We want the electrics of a mobile machine, about 4 kg, to be wired on the bench and lowered in as one. From the machine's centre, five bosses with M5 threads carry them at (±80, ±122) and (-277, 0). The way in is an opening with corners at (-286, ±118), (-250, ±150) and (215, ±195), rounded to 20 mm. The units stand on 3 mm ears with M4 x 8 screws: a supply, 125 x 240 mm, at (-205.5, 0) with ears at y = ±126; a box, 152 x 200 mm, at (-63, 0) with ears at x = -123 and -3, y = ±106; and four small ones with ears at x = 23 and 93, y = -87, -29, 29 and 87. The supply's earth lead must end here on an M4 screw. It is damp, and the machine is carried by hand; 30 a year.

A flat plate is enough, since the units bring their own housings. It is laser-cut from 4 mm 5052. The M4 screws reach 5 mm below their ears, so they use the plate's full thickness as thread and no nuts are needed under it.

It runs from x = -284 to 100 and is 266 mm wide. Its rear corners are cut off by 24 x 22 mm, because the opening narrows there. Five 6 mm holes fit the bosses' M5 screws with some play.

Under the box and the supply the plate carries nothing, so it has windows of 112 x 160 and 85 x 180 mm. They save 33,000 mm² × 4 mm × 2.7 g/cm³ = 0.36 kg and leave at least 20 mm under the units' edges. The plate stays bare, because a coating would insulate the earth screw, which sits in the rear at (-276, -70).

The model, in build123d:

```python
"""Tray."""

from build123d import *

CHAIN_Z, LOAD_ROLLER_D = 150, 40
UPPER_Z = CHAIN_Z + LOAD_ROLLER_D / 2
PLATE_T = 10
PLATE_TOP = UPPER_Z + PLATE_T
ARM_X = 80  # cross arms of the frame
FRAME_H = 40
LOOP_BOSS_PROUD = 4
FRAME_Z = PLATE_TOP + LOOP_BOSS_PROUD
FRAME_TOP = FRAME_Z + FRAME_H
TRAY_X, TRAY_W = (-284, 100), 266
TRAY_T = 4
TRAY_LIFT = 10
TRAY_TOP = FRAME_TOP + TRAY_LIFT + TRAY_T
TRAY_SCREWS = [(sx * ARM_X, sy * 122) for sx in (-1, 1) for sy in (-1, 1)] + [(-277, 0)]
EARTH_STUD = (-276, -70)
EAR_OUT = 6
SUPPLY = ((125, 240, 43), "y", [(-30, 68), (-40, -30), (38, 76)])  # mains, earth, 24 V
DRIVER = ((58, 50, 32), "x", [(-16, -13), (-16, 13), (16, -13), (16, 13)])  # bus in, bus out, motor, power
CONTACTOR = ((58, 50, 52), "x", [(-19, -13), (0, -13), (19, -13), (-19, 13), (0, 13), (19, 13)])  # three outputs, coils, logic, power
SUPPLY_AT, CONTACTOR_AT = (-205.5, 0, TRAY_TOP), (58, 87, TRAY_TOP)
DRIVERS_AT = [(58, y, TRAY_TOP) for y in (-87, -29, 29)]
BOX_AT, BOX_SIZE = (-63, 0, TRAY_TOP), (152, 200, 48)
BOX_EARS = [(sx * 60, sy * (BOX_SIZE[1] / 2 + EAR_OUT)) for sx in (-1, 1) for sy in (-1, 1)]
Z = Vector(0, 0, 1)
UP = (Align.CENTER, Align.CENTER, Align.MIN)
CUT = Mode.SUBTRACT


def facing(at, way):
    """A place whose z points along way."""
    return Plane(Vector(at), z_dir=way).location


def boss(points, d, length, way=Z, mode=Mode.ADD):
    with Locations(*(facing(p, way) for p in points)):
        Cylinder(d / 2, length, align=UP, mode=mode)


def holes(points, d, depth, way=Z):
    boss(points, d, depth, way, CUT)


def rounded(points, radius=0):
    """A polygon with rounded corners; a third number is that corner's own radius."""
    with BuildSketch() as sketch:
        turning = sum(a[0] * b[1] - a[1] * b[0] for a, b in zip(points, points[1:] + points[:1]))
        Polygon(*(p[:2] for p in points[::1 if turning > 0 else -1]), align=None)
        for p in points:
            if r := p[2] if len(p) > 2 else radius:
                fillet(sketch.vertices().sort_by_distance((*p[:2], 0))[0], r)
    return sketch.sketch


def ears(unit, at=(0, 0)):
    (length, width, _), axis, _ = unit
    x, y = (length / 2 + EAR_OUT, 0) if axis == "x" else (0, width / 2 + EAR_OUT)
    return [(at[0] + s * x, at[1] + s * y) for s in (-1, 1)]


TRAY_UNITS = [(SUPPLY, SUPPLY_AT), (CONTACTOR, CONTACTOR_AT)] + [(DRIVER, at) for at in DRIVERS_AT]
TRAY_TAPS = [p for unit, at in TRAY_UNITS for p in ears(unit, at)] + [(BOX_AT[0] + x, y) for x, y in BOX_EARS]

(rear, front), half = TRAY_X, TRAY_W / 2
left = [(front, half), (rear + 24, half), (rear, half - 22)]
with BuildPart() as part:
    extrude(rounded([(x, -y) for x, y in left[::-1]] + left, 8), TRAY_T)
    with BuildSketch():
        with Locations(BOX_AT[:2]):
            RectangleRounded(BOX_SIZE[0] - 40, BOX_SIZE[1] - 40, 12)
        with Locations(SUPPLY_AT[:2]):
            RectangleRounded(SUPPLY[0][0] - 40, SUPPLY[0][1] - 60, 12)
    extrude(amount=TRAY_T, mode=CUT)
    holes(TRAY_SCREWS, 6, TRAY_T)
    holes(TRAY_TAPS + [EARTH_STUD], 4, TRAY_T)  # M4

result = part.part
```
